On the side of a motor two 6 mm cables end and fan out into thin leads, and this part covers that place and keeps a tug on a cable from reaching the solder joints. It stands on a flat seat, up to 43 mm wide, with M3 threads 7 and 28 mm behind its front edge and 15.5 mm to either side of the middle; the leads enter the motor through an opening in the seat, 12 to 27 mm behind that edge and up to 23 mm wide; the cables come in through the front, 5.5 mm to either side, centred 4.2 mm above the seat, in a rubber grommet 20 mm wide and 8.5 mm high that has a 1.2 mm flange behind the wall and a 1.2 mm thick tongue under the cables to 11.8 mm. It may stand 15 mm high, meets chips and knocks, and is needed 3,000 times a year.

One moulding does three jobs: cover, strain relief and clamp for the grommet. Glass-filled PA6 keeps the screws tight and takes knocks.

Two ribs, 1.6 mm wide, hang from the roof at 7 and 10.6 mm, above the rubber tongue. Each has an arch over either cable whose top is 6.0 mm above the seat, while the cable's top is at 7.2 mm. Tightening the screws therefore squeezes each cable and the rubber under it by 1.2 mm together. The front screws stand level with the first rib, so the roof hardly bends.

The front wall is 3 mm thick, with a notch 8 mm high that squeezes the grommet by 0.5 mm. The notch is open at the seat, and the screw recesses are open at the sides, so the mould needs no slides.

The block is 35.5 × 40 mm and 12 mm high, with 2 mm walls around a room for the leads, 1.4 mm beside the screw recesses. Its sides and rear slope in above the 7 mm base.

CAD program (FreeCAD, mm):

```python
"""Cable block. Lies on its seat, x along the motor; its front wall squeezes the grommet, and its ribs clamp both cables."""

import math

import FreeCAD as App
import Part
from FreeCAD import Vector

CLEAR = {2.5: 2.7, 3: 3.4, 4: 4.5, 5: 5.5, 6: 6.6}
BLOCK_FROM, BLOCK_L, BLOCK_W, BLOCK_SEAT = 81.5, 35.5, 40, 42.3
BLOCK_BASE_H, BLOCK_H, BLOCK_SIDE_SLOPE, BLOCK_REAR_SLOPE, BLOCK_WALL = 7, 12, 6, 7, 2
BLOCK_SCREWS = (88.5, 109.5)
BLOCK_SCREW_OFFSET = 15.5
BLOCK_RECESS_D = 6.4
CABLE_D, CABLE_OFFSET, CABLE_RADIUS = 6, 5.5, 46.5
BLOCK_FRONT_WALL = 3
GROMMET_W = 20
GROMMET_H = 8.5
GROMMET_SQUEEZE = 0.5
GRIP_RIBS = (7, 10.6)
GRIP_RIB_W = 1.6
GRIP_PINCH = 1.2


def lean(height, angle):
    return height * math.tan(math.radians(angle))


BLOCK_SCREW_SPOTS = [(depth - BLOCK_FROM, side * BLOCK_SCREW_OFFSET) for depth in BLOCK_SCREWS for side in (-1, 1)]


def block_layer(z, front, rear, side):
    x, y = BLOCK_L - rear, BLOCK_W / 2 - side
    return Part.makePolygon([Vector(front, -y, z), Vector(x, -y, z), Vector(x, y, z), Vector(front, y, z), Vector(front, -y, z)])


def slot_layer(x, y, z, length, radius):
    """A slot along y, with its arcs' centres length apart."""
    low, high = y - length / 2, y + length / 2
    return Part.Wire([
        Part.Arc(Vector(x + radius, high, z), Vector(x, high + radius, z), Vector(x - radius, high, z)).toShape(),
        Part.LineSegment(Vector(x - radius, high, z), Vector(x - radius, low, z)).toShape(),
        Part.Arc(Vector(x - radius, low, z), Vector(x, low - radius, z), Vector(x + radius, low, z)).toShape(),
        Part.LineSegment(Vector(x + radius, low, z), Vector(x + radius, high, z)).toShape(),
    ])


def screw_slots(z, radius):
    """One slot per screw, open to the block's side and widening upwards by 1 degree."""
    slots = []
    for x, y in BLOCK_SCREW_SPOTS:
        middle = y + math.copysign(radius, y)
        slots.append(Part.makeLoft([slot_layer(x, middle, z, 2 * radius, radius),
                                    slot_layer(x, middle, z + BLOCK_H, 2 * radius, radius + lean(BLOCK_H, 1))], True, True))
    return slots


def grip_ribs():
    """They hang from the block's roof, each with an arch over either cable."""
    edge = CABLE_RADIUS - BLOCK_SEAT - GRIP_PINCH
    low, high = GRIP_RIB_W / 2, GRIP_RIB_W / 2 + lean(BLOCK_H - edge, 1)
    arches = []
    for side in (-1, 1):
        arch = Part.makeCylinder(CABLE_D / 2 + 0.2, BLOCK_L)
        arch.Placement = App.Placement(Vector(0, side * CABLE_OFFSET, edge - 0.2), App.Rotation(Vector(0, 1, 0), 90))
        arches.append(arch)
    ribs = []
    for x in GRIP_RIBS:
        y = -BLOCK_W / 2
        profile = Part.makePolygon([Vector(x - low, y, edge), Vector(x + low, y, edge),
                                    Vector(x + high, y, BLOCK_H), Vector(x - high, y, BLOCK_H), Vector(x - low, y, edge)])
        ribs.append(Part.Face(profile).extrude(Vector(0, BLOCK_W, 0)).cut(arches))
    return ribs


def block_core():
    """The lead room under the cable block's roof, the grommet's notch and the four screw holes."""
    wall, roof, boss = BLOCK_WALL, BLOCK_H - BLOCK_WALL, BLOCK_RECESS_D / 2 + 1.3
    slope = lean(BLOCK_BASE_H, 1.5)
    hollow = Part.makeLoft([
        block_layer(0, BLOCK_FRONT_WALL, wall, wall),
        block_layer(BLOCK_BASE_H - 1, BLOCK_FRONT_WALL + slope, wall + slope, wall + slope),
        block_layer(roof, BLOCK_FRONT_WALL + 2 * slope, BLOCK_REAR_SLOPE + 0.6, BLOCK_SIDE_SLOPE + 0.6),
    ], True, True)
    hollow = hollow.cut(screw_slots(0, boss))
    for rib in grip_ribs():
        hollow = hollow.cut(rib)

    height = GROMMET_H - GROMMET_SQUEEZE
    low = GROMMET_W / 2 + slope
    high = low - lean(height, 1.5)
    profile = Part.makePolygon([Vector(-1, -low, 0), Vector(-1, low, 0), Vector(-1, high, height), Vector(-1, -high, height), Vector(-1, -low, 0)])
    notch = Part.Face(profile).extrude(Vector(BLOCK_FRONT_WALL + 2, 0, 0))
    holes = [Part.makeCone(CLEAR[3] / 2 + slope, CLEAR[3] / 2, BLOCK_BASE_H, Vector(x, y, 0)) for x, y in BLOCK_SCREW_SPOTS]
    return hollow.multiFuse([notch] + holes).removeSplitter()


def block_outside():
    slope = lean(BLOCK_BASE_H, 1)
    block = Part.makeLoft([
        block_layer(0, 0, 0, 0),
        block_layer(BLOCK_BASE_H, slope, slope, slope),
        block_layer(BLOCK_H, 2 * slope, BLOCK_REAR_SLOPE, BLOCK_SIDE_SLOPE),
    ], True, True)
    return block.cut(screw_slots(BLOCK_BASE_H, BLOCK_RECESS_D / 2))


result = block_outside().cut(block_core()).removeSplitter()
Part.show(result)
```
